- Joins one sliding door leaf of a bus to the arm it hangs from.
- Datum: y = 0 at the middle of the doorway, z = 0 at the middle of the leaf's top rail.
- Inboard: the end of a steel arm, y 10 to 30 and 75 high, centred on z = 0.
- Outboard: the flat face of the leaf's aluminium top rail, with M8 threads at y = 84.5 and 119.5, z = ±22.
- The leaf must be set by about 1 mm up, down and to either side when it is hung.
- Allow 40 kg for the leaf, which reaches from y = 16 to 630.
- Worst load: a rider pushes outward with 500 N at the leaf's middle, y = 323. The far edge may give 5 mm before its seal opens.
- Indoors, above the lining; 400 a year.

The leaf's weight is easy: 392 N acting 293 mm from the arm bends the tab edgewise, where 75 mm of depth leaves about 10 MPa. The outward push decides the thickness, because it bends the tab flat.

Between the arm and the middle of the screws there are 72 mm of free plate. The push makes 110 to 147 N m there. With 12 mm of steel the tab turns 0.004 rad, and the leaf's far edge moves about 2.3 mm. With 8 mm it would move about 8 mm and open the seal. At 12 mm the stress beside the arm is 81 MPa.

So it is a flat S355 plate, 134 x 75 x 12, laser-cut and welded to the arm. It starts 4 mm beyond the arm at y = 6, which leaves a ledge for the weld, and ends at 140, 20 mm past the last screws.

The four holes are 10 mm for M8 screws, which gives the 1 mm of setting each way.

The part in CadQuery (millimetres):

```python
"""Hanger tab, drawn flat: x here is the brief's y, y is its z, and z = 0 is the middle of the thickness."""

import cadquery as cq

HANGER_H = 75
HANGER_ARM_Y = (10, 30)
HANGER_SCREWS = (35, 44, (102, 0))
HANGER_TAB_T = 12


def hanger_plate(end, thickness, hole_d, screws):
    start = HANGER_ARM_Y[0] - 4
    width, height, centre = screws
    return (
        cq.Workplane("XY", origin=(start, 0, 0))
        .box(end - start, HANGER_H, thickness, centered=(False, True, True))
        .edges("|Z")
        .fillet(3)
        .faces(">Z")
        .workplane(origin=(*centre, 0))
        .rarray(width, height, 2, 2)
        .hole(hole_d)
    )


result = hanger_plate(140, HANGER_TAB_T, 10, HANGER_SCREWS)
```
